- The running surface of a rack shuttle's wheel, on a flat steel rail.
- Hub, measured from its inner face along the axis: aluminium, 35 mm wide. Its rim is 106 mm in diameter from 6.5 to 28.5 mm; on both sides of the rim it is 76 mm.
- The axle runs 60 mm above the rail.
- Load: 147.5 kg with a full carton, on four wheels. The two driven ones bear the most, 395 N each. A driven wheel also passes on 190 N along the rail.
- Speed up to 4.2 m/s, with many starts and stops a day, in cardboard dust.
- It must not creep round or come off the hub. Quiet running is wanted.
- Needed: 1,200 a year.

Grip, quiet running and a firm hold on the hub point to an elastomer moulded straight onto it. TPU is injected round the primed rim, so there is no separate ring to press on. At 1,200 a year one simple mould is enough.

The axle's height fixes the diameter at 120. That leaves 7 mm of tyre over the 106 rim. The material also fills both sides down to 76 mm, 6.5 wide on each. The rim is thus enclosed, and the tyre cannot walk off sideways even if the bond lets go in places.

The tread takes the hub's full 35 mm, with its outer edges chamfered by 1.5. A groove in the middle, 6 wide and 2 deep, is turned after moulding; 5 mm of tyre remain under it.

The model, in CadQuery:

```python
"""Wheel tyre."""

import cadquery as cq

WHEEL_D = 120
WHEEL_W = 35
HUB_D = 76
HUB_RIM_D, TYRE_SIDE, TYRE_GROOVE = 106, 6.5, (6, 2)  # the rim lies inside the tyre
EDGE, RIM_EDGE = 1.5, 1  # chamfers


def wheel_rim():
    """Where hub and tyre meet."""
    hub, rim, top = HUB_D / 2, HUB_RIM_D / 2, WHEEL_W - TYRE_SIDE
    return [
        (hub, 0),
        (hub, TYRE_SIDE - RIM_EDGE),
        (hub + RIM_EDGE, TYRE_SIDE),
        (rim - RIM_EDGE, TYRE_SIDE),
        (rim, TYRE_SIDE + RIM_EDGE),
        (rim, top - RIM_EDGE),
        (rim - RIM_EDGE, top),
        (hub + RIM_EDGE, top),
        (hub, top + RIM_EDGE),
        (hub, WHEEL_W),
    ]


radius, middle, half = WHEEL_D / 2, WHEEL_W / 2, TYRE_GROOVE[0] / 2
root = radius - TYRE_GROOVE[1]
groove = [(radius, middle - half), (root, middle - 1), (root, middle + 1), (radius, middle + half)]

result = (
    cq.Workplane("XZ")
    .polyline(
        [
            (radius - EDGE, 0),
            (radius, EDGE),
            *groove,
            (radius, WHEEL_W - EDGE),
            (radius - EDGE, WHEEL_W),
            *wheel_rim()[::-1],
        ]
    )
    .close()
    .revolve(360, (0, 0, 0), (0, 1, 0))
)
```
